Hands must be kept from a belt drive at the rear of a measuring machine, from below and from the table's side. A cover already shuts the top and the outer side. Datum: the rear socket panel's side flange; x outward from the table, y forward from the panel's rear face, z from the table's top. That flange has M4 threads at y = 14, z = -110 and 70. The drive's parts begin at x = 5.5, reach down to z = -135 and forward to y = 136. The cover's inner wall is at x = 168, its roof at z = 104.5. The moving bridge comes as near as y = 105 when its buffer is fully squeezed; it passes here only from z = 12 up. Air lines and leads rise in front of the drive's motor, at x = 81 to 134 and y = 120 to 129. Bolt heads on the table's edge reach out to x = -2.5. The bracket that bears the drive stands in front of it, at y = 136 to 141; from x = -5.5 to 29.5 its lower edge is at z = -95. The guard must come off for belt changes. There is no load beyond a push by hand. The maker's deburring drum takes 300 mm at most. 300 a year.

Two sides have to be shut, so the guard is an L of 1.5 mm DC01 sheet with one bend. Two button screws in the panel's flange hold it, and it slides off to the rear for a belt change.

Above z = 10 the wall reaches 103 mm forward, which leaves 2 mm to the bridge at its nearest. The drive extends 33 mm further forward. If the whole guard ended at 103 mm, a hand could reach the motor's belt where it runs onto the large pulley, at about y = 127. So the floor, and the wall up to z = 10, go on to y = 134, 2 mm short of the drive's bracket and 2 mm below the bridge. A notch in the floor's front edge, from x = 78 to 138 and back to y = 118, clears the air lines and leads by at least 2 mm. It is open to the front, so they stay in place when the guard slides off.

That alone still leaves a hole 31 mm wide and 41 mm high between the floor and the drive's bracket, through which fingers from below reach the motor's belt at about y = 100. A lip on the floor can't close it, because it would strike the motor's pulley when the guard slides off. So the bracket's designer is asked to bring the bracket down to z = -134, from x = 1 to 30, which leaves 2 mm of height to the floor. The hole is open until the bracket has this, and the drive must not run before then. The model below doesn't include the bracket.

Above z = 10 the gap stays open because the bridge needs the room. This is the compromise, and a risk that is left: a hand can still get in there from the table's side. Fingers can also be pushed up through the notch, between the lines, toward the drive's main belt about 100 mm above the floor. A warning sign belongs beside the gap and another beside the notch, and the drive's power must be off before anyone reaches in.

The floor passes 1 mm below the lowest drive part and ends 3.5 mm short of the outer cover. The wall stops 1.5 mm under the roof, so cover and guard can be fitted separately.

The blank is about 400 mm long, too large for the drum. It is brushed by hand on both faces, which breaks the cut edges for the fitter's fingers, then folded and powder coated.

The model, in FreeCAD:

```python
"""Drive guard. Shuts the Y drive in from below and from the table's side, 134 mm forward; above z = 10 only 103 mm, to let the bridge pass.

Origin: the middle of the table's top, x toward the table and y to the rear. The brief's x is -457.5 - x, its y is 698 - y, and its z is the same."""

import math
import FreeCAD as App
import Part
from FreeCAD import Vector

SIDES = (-1, 1)
MEASURING = (505, 705, 405)
PARKED = (107, 338, 0)
OVERTRAVEL = (8, 22.5, 5)  # room to stop in, beyond each end of the measuring range
Y_RANGE = (-PARKED[1], MEASURING[1] + 2 * OVERTRAVEL[1] - PARKED[1])
BUFFER_L = 20
FOOT_Y = -37
SKIRT_L = 324
Y_COVER_X, Y_COVER_Y, Y_COVER_Z, COVER_T = (-627, -456), (-609, 700), (-135, 106), 1.5
BRACKET_Y = tuple(FOOT_Y + s * (SKIRT_L / 2 + BUFFER_L) + end for s, end in zip(SIDES, Y_RANGE))
TRAY_X = (-622, -547)
DRIVE_GUARD_Y = BRACKET_Y[1] + 38  # front of the high wall, 2 short of the bridge when its buffer is squeezed
GUARD_FRONT_Y, GUARD_STEP_Z = BRACKET_Y[1] + 7, 10  # front of the floor and the low wall, 2 short of the drive's bracket; the step is 2 below the bridge
GUARD_NOTCH_X, GUARD_NOTCH_Y = (-595.5, -535.5), BRACKET_Y[1] + 23  # for the air lines and leads
PANEL_Y = Y_COVER_Y[1] - 2
CLEARANCE = {3: 3.4, 4: 4.5, 5: 5.5, 6: 6.6, 8: 9}


def outline(corners):
    """A polygon with square corners; a corner's fourth number is its radius."""
    points = [Vector(*c[:3]) for c in corners]
    bends = []
    for i, (corner, point) in enumerate(zip(corners, points)):
        r = corner[3] if len(corner) > 3 else 0
        back = (points[i - 1] - point).normalize()
        ahead = (points[(i + 1) % len(points)] - point).normalize()
        middle = point + (back + ahead) * (r * (1 - math.sqrt(0.5)))
        bends.append((r, point + back * r, middle, point + ahead * r))
    edges = []
    for i, (r, start, middle, end) in enumerate(bends):
        if r:
            edges.append(Part.Arc(start, middle, end).toShape())
        edges.append(Part.LineSegment(end, bends[(i + 1) % len(bends)][1]).toShape())
    return Part.Face(Part.Wire(edges))


def prism(corners, way):
    return outline(corners).extrude(Vector(*way))


right, floor = Y_COVER_X[1], Y_COVER_Z[0] - COVER_T - 1
top = Y_COVER_Z[1] - 2 * COVER_T
guard = prism([
    (TRAY_X[0], PANEL_Y, floor),
    (right, PANEL_Y, floor, 2 * COVER_T),
    (right, PANEL_Y, top),
    (right - COVER_T, PANEL_Y, top),
    (right - COVER_T, PANEL_Y, floor + COVER_T, COVER_T),
    (TRAY_X[0], PANEL_Y, floor + COVER_T),
], (0, GUARD_FRONT_Y - PANEL_Y, 0))

# room for the bridge
step = prism([
    (right - COVER_T, GUARD_FRONT_Y, GUARD_STEP_Z),
    (right - COVER_T, DRIVE_GUARD_Y, GUARD_STEP_Z, 2),
    (right - COVER_T, DRIVE_GUARD_Y, Y_COVER_Z[1]),
    (right - COVER_T, GUARD_FRONT_Y, Y_COVER_Z[1]),
], (COVER_T, 0, 0))

notch = prism([
    (GUARD_NOTCH_X[0], GUARD_FRONT_Y, floor),
    (GUARD_NOTCH_X[1], GUARD_FRONT_Y, floor),
    (GUARD_NOTCH_X[1], GUARD_NOTCH_Y, floor, 2),
    (GUARD_NOTCH_X[0], GUARD_NOTCH_Y, floor, 2),
], (0, 0, COVER_T))

holes = [
    Part.makeCylinder(CLEARANCE[4] / 2, COVER_T + 1, Vector(right - COVER_T - 0.5, PANEL_Y - 14, z), Vector(1, 0, 0))
    for z in (-110, 70)
]

for tool in [step, notch] + holes:
    guard = guard.cut(tool)

result = guard.removeSplitter()
Part.show(result)
```
